Four push-in bulkhead unions for 6 mm air tube, each with an M12 thread and an 18 mm lock nut, must be held in front of a robot's wrist, where the setter plugs in the tubes of each new tool. From the middle of the front face of the shoe above the wrist, which is 12 mm high, two M4 threads lie 13 and 22 mm to the left, and a sensor plug occupies everything from 15 mm to the right. Below the shoe a 16 mm thick mount comes to within 1 mm of the plane of that face, and under it an air cylinder, 85 mm long, to within 3 mm. A setter's push may reach 50 N, the whole arm moves at 3 m/s, and 400 are made a year.

An L of bent plate does this: one leg hangs from the shoe in front of the cylinder, and the other stands out as a shelf for the unions. It is 30 mm wide and ends 3 mm right of the middle, clear of the plug.

The unions stand in one row at 20 mm pitch, which leaves 2 mm between the flats of their lock nuts. The shelf is therefore 90 mm long, and a push on the outermost union bends it most at the innermost hole: 50 x 60 / 47 mm³ = 64 MPa in 4 mm S235. Thin sheet would flex at every tool change.

The two M4 screws sit at the shoe's mid-height, 6 mm from the edge over which the leg pries, and see about 330 N each. The shelf's outer corners are cut off at 10 mm, since hands work there. The part is laser-cut, bent once, drilled and zinc plated.

The model, in CadQuery:

```python
"""Fitting bracket. The origin is on the air cylinder's axis, at its lower end, with x to the right and z up; the middle of the shoe's front face is at (0, -30, 107)."""

import cadquery as cq

CLEAR = {3: 3.4, 4: 4.5, 5: 5.5, 6: 6.6, 8: 9, 10: 11, 12: 13.5, 16: 18}
SHOE_T = 12
SHOE_FRONT = 30
MOUNT_T = 16
WRIST_CYLINDER_L = 85
FITTINGS, FITTING_Z, FITTING_T, FITTING_SCREWS = [(-12, -49 - 20 * k) for k in range(4)], 28, 4, [(-22, -SHOE_T / 2), (-13, -SHOE_T / 2)]
WRIST_DROP = SHOE_T + MOUNT_T + WRIST_CYLINDER_L

face = -SHOE_FRONT
middle = FITTINGS[0][0]
end = FITTINGS[-1][1] - 11
top = WRIST_DROP + 1

bracket = (
    cq.Workplane("YZ", origin=(middle, 0, 0))
    .polyline([
        (end, FITTING_Z),
        (face, FITTING_Z),
        (face, top),
        (face - FITTING_T, top),
        (face - FITTING_T, FITTING_Z + FITTING_T),
        (end, FITTING_Z + FITTING_T),
    ])
    .close()
    .extrude(15, both=True)
    .edges(cq.selectors.NearestToPointSelector((middle, face - FITTING_T, FITTING_Z + FITTING_T)))
    .fillet(FITTING_T)
    .edges("|X and >Y and <Z")
    .fillet(2 * FITTING_T)
    .edges("|Z and <Y")
    .chamfer(10)
)

fitting_holes = (
    cq.Workplane("XY", origin=(0, 0, FITTING_Z))
    .pushPoints(FITTINGS)
    .circle(12.5 / 2)
    .extrude(FITTING_T)
)
screw_holes = (
    cq.Workplane("XZ", origin=(0, face, WRIST_DROP))
    .pushPoints(FITTING_SCREWS)
    .circle(CLEAR[4] / 2)
    .extrude(FITTING_T)
)

result = bracket.cut(fitting_holes).cut(screw_holes)
```
